Cover the right front of an underwater crawler, so that ropes and silt slide off and its foam is protected. From the robot's centre plane (x), its origin (y, forward) and the floor (z), the cover rests on ribs whose middles lie at y = −410, 245 and 735. The first two are level at z = 1342 out to x = 590, slope to x = 743, z = 1213, then fall at 75°; the third stops at z = 1220 and has the same side. M8 threads wait at x = 320 and 530 on top, and in the sides at z = 1127 and 759, on the third rib at z = 1098. An open channel begins inboard of x = 258. The frame's wall stands beside it, from x = 260 to 268; the rubber trim on the wall's sloping front edge is wider, out to x = 269.5, and reaches y = 1053 at z = 1076. Ahead of y = 790 a camera post with its clamps takes the room between x = 639 and 730; its foot, which stays below z = 1090, takes x = 623 to 747. Fender wheels turn below z = 500. The front carries a lamp on two M8 screws, whose 24 mm plug must pass through. Two are made a year.

Two covers a year don't pay for a mould, so this one is folded from 3 mm 5052-H32 sheet, which bends without cracking at a 6 mm inside radius and keeps weight low up high.

One laser-cut blank gives five faces. The top follows the ribs, the shoulder drops at 40° and the side at 75°. From y = 270 the nose falls at 13.5°, and at its end a 108° bend turns the bow back underneath, so the nose ends in a smooth bend and not in an edge that could catch a rope. Beyond the shoulder the nose narrows to x = 615, clear of the camera post. Just below its bend the bow's inboard edge steps out to x = 270, past the trim on the wall.

Nose and shoulder meet along one slanting seam with a small root gap, which is TIG welded. Notches of 9 mm free the bends where they meet. The side ends at about z = 634, above the wheels, with a 50 mm round at its rear corner. Its front corner is rounded to 30 mm and reaches y = 914: left bare, at y = 940 and z = 1167, it would be a 63° point, which can snag a rope or cut a hand. The shoulder's front tip would be sharper still: run out to y = 799, it would stand 11 mm ahead of the nose's edge beside it as a free 20° point. So the blank ends it level with that edge, at y = 788, and rounds its corner to 3 mm.

Nine 9 mm holes take the ribs' screws. A 26 mm hole in the nose passes the lamp's plug.

The model, in CadQuery:

```python
"""Right housing. One blank: top, shoulder, side, nose and bow. The seam between nose and shoulder is TIG welded; drawn with its root gap"""

import cadquery as cq
from math import acos, atan2, cos, dist, radians, sin, tan

SIGNS = (1, -1)  # right, then left
CLEAR = {4: 4.5, 5: 5.5, 6: 6.6, 8: 9, 10: 11, 12: 13.5, 16: 17.5, 20: 22}
SHEET_T, SHEET_R = 3, 6
HOUSING_X, HOUSING_REAR, HOUSING_Z = 258, -430, 1342
SHOULDER_X, SHOULDER_ANGLE, SHOULDER_L = 590, 40, 200
SIDE_ANGLE, SIDE_L, SKIRT_R = 75, 600, 50
SIDE_BOW = [(460, 555, 0), (884, 63, 30)]  # y, how far down the side, and radius: a bare front corner would snag ropes and cut hands
CREASE_Y, NOSE_ANGLE, NOSE_L, NOSE_X, BOW_ANGLE, BOW_L = 270, 13.5, 845, 615, 108, 400
SEAM = 0.4
RELIEF = 9
TIP_R = 3  # on the shoulder's front tip
RIB_T = 20
RIB_YS = (-400, 255)
FRONT_RIB_Y = 745
TOP_SCREW_XS, SIDE_SCREW_DEPTHS, FRONT_SCREW_DEPTH = (320, 530), (90, 470), 120
LAMP_STAND_AT = (440, 700)
STAND = (64, 50, 110, 90)
LAMP_LEAD_AT, LAMP_LEAD_D = 615, 26  # the lamp's plug passes, and a slit grommet then closes the hole


def straight(first, second):
    """The ends of the line that runs from one circle (x, y, r) to the next, with both on its left."""
    (x0, y0, r0), (x1, y1, r1) = first, second
    a = atan2(y1 - y0, x1 - x0) - acos((r0 - r1) / dist((x0, y0), (x1, y1)))
    return (x0 + r0 * cos(a), y0 + r0 * sin(a)), (x1 + r1 * cos(a), y1 + r1 * sin(a))


def lobes(plane, circles):
    """The outline on a plane that runs anticlockwise round circles (x, y, r): r = 0 is a corner."""
    lines = [straight(*both) for both in zip(circles, circles[1:] + circles[:1])]
    outline = cq.Workplane(plane).moveTo(*lines[0][0])
    for (_, end), (following, _) in zip(lines, lines[1:] + lines[:1]):
        outline = outline.lineTo(*end)
        if dist(end, following) > 1e-6:
            outline = outline.tangentArcPoint(following, relative=False)
    return outline.close()


def setback(angle, r=SHEET_R):
    """From the end of a bend to the corner that its inside faces would make."""
    return r * tan(radians(angle) / 2)


def bend(plane, a, b, angle, t, r):
    """A downward bend on the left of the edge from a to b, and the next flat's plane: x along the edge from a, y outward."""
    a, b = plane.toWorldCoords(a), plane.toWorldCoords(b)
    up, along = plane.zDir, (b - a).normalized()
    solid = (
        cq.Workplane(cq.Plane(a, along, along.cross(up)))
        .rect((b - a).Length, t, centered=False)
        .revolve(angle, (0, -r), (-1, -r))
    )
    normal = up * cos(radians(angle)) + up.cross(along) * sin(radians(angle))
    return solid, cq.Plane(a - up * r + normal * r, along, normal)


SHOULDER_END = (SHOULDER_X + SHOULDER_L * cos(radians(SHOULDER_ANGLE)), HOUSING_Z - SHOULDER_L * sin(radians(SHOULDER_ANGLE)))
SEAM_L = (HOUSING_Z - SHOULDER_END[1]) / sin(radians(NOSE_ANGLE))  # down the nose, to where it meets the side
SEAM_END_Y = CREASE_Y + SEAM_L * cos(radians(NOSE_ANGLE))
RIB_MIDDLES = [y - RIB_T / 2 for y in RIB_YS]
SIDE_SCREWS = [*[(y, depth) for y in RIB_MIDDLES for depth in SIDE_SCREW_DEPTHS], (FRONT_RIB_Y - RIB_T / 2, FRONT_SCREW_DEPTH)]
STAND_SCREWS = [(s * 17, -STAND[1] / 2 - 4) for s in SIGNS]

t, r = SHEET_T, SHEET_R
s1, s2, s3 = setback(SHOULDER_ANGLE), setback(SIDE_ANGLE - SHOULDER_ANGLE), setback(NOSE_ANGLE)
edge, front, crease = SHOULDER_X - s1, CREASE_Y - RELIEF, CREASE_Y - s3

top = cq.Plane.named("XY", (0, 0, HOUSING_Z))
housing = (
    cq.Workplane(top)
    .polyline([(HOUSING_X, HOUSING_REAR), (edge, HOUSING_REAR), (edge, front), (edge - RELIEF, front), (edge - RELIEF, crease), (HOUSING_X, crease)])
    .close()
    .pushPoints([(x, y) for x in TOP_SCREW_XS for y in RIB_MIDDLES])
    .circle(CLEAR[8] / 2)
    .extrude(t)
)

fold, shoulder = bend(top, (edge, front), (edge, HOUSING_REAR), SHOULDER_ANGLE, t, r)
length, width, run = front - HOUSING_REAR, SHOULDER_L - s1 - s2, (SEAM_END_Y - CREASE_Y) / SHOULDER_L
start, tip = (front - CREASE_Y - run * (v - SEAM) for v in (s1, SHOULDER_L - s2))
level = front - SEAM_END_Y + 2 * RELIEF * cos(radians(NOSE_ANGLE))  # with the nose's edge: run out to tip, the shoulder would end in a free 20-degree point
panel = lobes(shoulder, [(start, 0, 0), (length, 0, 0), (length, width, 0), (level + TIP_R, width - TIP_R, TIP_R), (level, width - (level - tip) / run, 0)]).extrude(t)
housing = housing.union(fold).union(panel)

fold, side = bend(shoulder, (tip + 2 * RELIEF, width), (length, width), SIDE_ANGLE - SHOULDER_ANGLE, t, r)
ahead = front - tip - 2 * RELIEF
flat = lambda y, depth: (ahead - y, depth - s2)
skirt = [(0, 0, 0), (*flat(HOUSING_REAR, s2), 0), (*flat(HOUSING_REAR + SKIRT_R, SIDE_L - SKIRT_R), SKIRT_R), *[(*flat(*at), bow_r) for *at, bow_r in SIDE_BOW]]
panel = lobes(side, skirt).pushPoints([flat(*p) for p in SIDE_SCREWS]).circle(CLEAR[8] / 2).extrude(t)
housing = housing.union(fold).union(panel)

fold, nose = bend(top, (HOUSING_X, crease), (edge - RELIEF, crease), NOSE_ANGLE, t, r)
flat = lambda x, down: (x - HOUSING_X, down - s3)
seam = lambda down: flat(SHOULDER_X + (SHOULDER_END[0] - SHOULDER_X) * down / SEAM_L - SEAM, down)
notch, end = SEAM_L - 2 * RELIEF, NOSE_L - setback(BOW_ANGLE)
panel = (
    cq.Workplane(nose)
    .polyline([(0, 0), flat(edge - RELIEF, s3), seam(RELIEF), seam(notch), flat(NOSE_X, notch), flat(NOSE_X, end), flat(HOUSING_X, end)])
    .close()
    .pushPoints([flat(LAMP_STAND_AT[0] + a, LAMP_STAND_AT[1] + b) for a, b in STAND_SCREWS])
    .circle(CLEAR[8] / 2)
    .pushPoints([flat(LAMP_STAND_AT[0], LAMP_LEAD_AT)])
    .circle(LAMP_LEAD_D / 2)
    .extrude(t)
)
housing = housing.union(fold).union(panel)

fold, bow = bend(nose, flat(HOUSING_X, end), flat(NOSE_X, end), BOW_ANGLE, t, r)
wide = NOSE_X - HOUSING_X
panel = cq.Workplane(bow).polyline([(0, 0), (wide, 0), (wide, BOW_L), (12, BOW_L), (12, 30), (0, 18)]).close().extrude(t)
housing = housing.union(fold).union(panel)

result = housing
```
